The last wrist reducer runs in grease, and that grease must not creep back into the bevel gears behind it. Design the cover that separates the two rooms.

Measure from the reducer's output face, toward its input. The reducer's wheels reach to 70. Its case is bored 155 and ends at 76. The wrist casting has a 170 seat whose floor is at 82, with a 134 opening behind. An input gear's shaft, 42 across, passes through the middle at up to 3,200 rpm and has its own bearings elsewhere. Use the 42 x 62 x 8 lip seal and the 164 x 3 O-ring we stock.

There is no outside load, only slight grease pressure. Quantity: 25 a year.

The reducer's case can hold the cover, so it needs no screws. A flange of 169.9 lies on the floor of the seat, from 78.3 to 82. That leaves 2.3 between it and the case's end, where the 3 mm O-ring is squeezed by 23 %. The ring seals the joint and presses the cover home.

A 154 spigot reaches into the case as far as 73, 3 clear of the wheels. The lip seal sits in a 62 bore and goes in from the grease's side, against a shoulder at 81, so pressure pushes it home. The shoulder's 48 opening clears the shaft by 3 all round. A 120 boss behind gives that shoulder its 3 mm of thickness and fits inside the casting's opening.

All of it is round and lightly loaded, so I turn it from 6061 and leave it bare.

The model, in build123d:

```python
"""J6 input cap. The reducer's case holds it, through the O-ring, on the floor of its seat in the wrist casting; the input gear runs in its own bearings elsewhere."""

from collections import namedtuple
from build123d import *

SLIP = 0.05
LEAD_IN = 0.6


def outline(points, r=0):
    face = Face(Wire.make_polygon([(x, y, 0) for x, y in points]))
    face = face if face.normal_at().Z > 0 else Face(Wire.make_polygon([(x, y, 0) for x, y in points[::-1]]))
    return face.fillet_2d(r, face.vertices()) if r else face


def revolved(points, r=0):
    """A solid about z from its section (radius, z)."""
    return Solid.revolve(Plane.XZ * outline(points, r), 360, Axis.Z)


def steps(z, *lengths):
    """The section of a stepped shaft or bore from z: each length is (diameter, z where it ends)."""
    starts = [z, *(end for _, end in lengths)]
    return [p for (d, end), start in zip(lengths, starts) for p in ((d / 2, start), (d / 2, end))]


def turned(outside, inside=None, edge=LEAD_IN):
    """A turned solid between two sections that rise in z, with a chamfer on every square outside edge."""
    points = [Vector(p) for p in outside + (inside or [(0, outside[0][1]), (0, outside[-1][1])])[::-1]]
    section = []
    for before, p, after in zip(points[-1:] + points, points, points[1:] + points[:1]):
        a, b = (p - before).normalized(), (after - p).normalized()
        size = min(edge, 0.45 * (p - before).length, 0.45 * (after - p).length)
        section += [p - a * size, p + b * size] if p.X > 0 and a.cross(b).Z > 0.99 else [p]
    return revolved([(p.X, p.Y) for p in section])


SPIGOT_GAP = 2.3
Reducer = namedtuple("Reducer", "name flange spigot output length flange_z circle screw count post_r post_spread bolt crank_r sun hollow ratio kg rating")
WRIST_REDUCER = Reducer("Wrist reducer", 208, 170, 140, 76, (26, 46), 190, 8, 12, 52, 14, 12, 45, 40, 0, 101, 13, "1000 Nm rated, 2500 Nm peak")


def case_bore(r):
    return (r.spigot + r.output) / 2


CAP_FLOOR = WRIST_REDUCER.length + SPIGOT_GAP
J6_CAP_BACK = 82
Seal = namedtuple("Seal", "shaft seat width z")
J6_SEAL = Seal(42, 62, 8, 73)

seal, end = J6_SEAL, J6_CAP_BACK + 2
with BuildPart() as cap:
    add(turned(steps(seal.z, (case_bore(WRIST_REDUCER) - 1, CAP_FLOOR), (WRIST_REDUCER.spigot - 2 * SLIP, J6_CAP_BACK), (120, end)), steps(seal.z, (seal.seat, seal.z + seal.width), (seal.shaft + 6, end))))

result = cap.part
```
